- Adds weight to a towing robot's driven tyres. The set on each side should put at least 30 N more on its tyre.
- Each side has a 10 mm thick rocking arm. Four pieces go on it: one outside, three inside.
- Datum: the arm's pivot, 62 mm above the floor. The wheel axle is 60 behind and 38 above it; the front castor bears 215 ahead.
- Two M8 bolts pass through the arm 140 behind the pivot, 14 and 52 above it.
- A round flange of 100 mm on the axle lies against the arm's inner face.
- A bulkhead stands 168 behind the pivot. The arm rocks 3 degrees.
- Sideways room: 35 mm from the arm's outer face to the tyre, bolt ends included, and 70 mm inside.
- 480 a year, dry indoor use.

Weight behind the axle helps twice: it loads the tyre and relieves the castor. At 133 mm behind the pivot, each newton puts (215 + 133)/275 = 1.27 N on the tyre.

Steel plate is cheap mass. S235 of 20 mm, 70 × 86 mm in outline, weighs 0.74 kg after its cut-outs. Four make 2.95 kg, or 29 N, and add 37 N to the tyre.

The front edge is hollowed to a radius of 53 mm round the axle, 3 mm clear of the flange, so the plate can sit close. The rear edge stops 6 mm from the bulkhead, and rocking leaves about 3 mm.

One shape serves all eight places. The laser cuts the outline; the two 9 mm holes are too fine for the beam in this thickness and are drilled. Zinc plating keeps rust off.

The part in CadQuery (millimetres):

```python
"""Ballast plate, seen from the side: x runs forward from the arm's pivot, y up from the floor, which lies 62 below the pivot."""

import cadquery as cq

DISC_X = -60
AXLE_X = DISC_X
WHEEL_D = 200
AXLE_Z = WHEEL_D / 2
HOUSING_FLANGE = 100
BALLAST_X, BALLAST_Z, BALLAST_T = (-162, -92), (44, 130), 20  # behind the axle, where it loads the driven wheel only
BALLAST_SCREWS = [(-140, 76), (-140, 114)]
M8_CLEAR = 9

plate = (
    cq.Workplane("XY", origin=(BALLAST_X[0], BALLAST_Z[0], 0))
    .box(BALLAST_X[1] - BALLAST_X[0], BALLAST_Z[1] - BALLAST_Z[0], BALLAST_T, centered=False)
    .edges("|Z")
    .fillet(6)
)
housing = cq.Workplane("XY").center(AXLE_X, AXLE_Z).circle((HOUSING_FLANGE + 6) / 2).extrude(BALLAST_T)
screws = cq.Workplane("XY").pushPoints(BALLAST_SCREWS).circle(M8_CLEAR / 2).extrude(BALLAST_T)

result = plate.cut(housing).cut(screws)
```
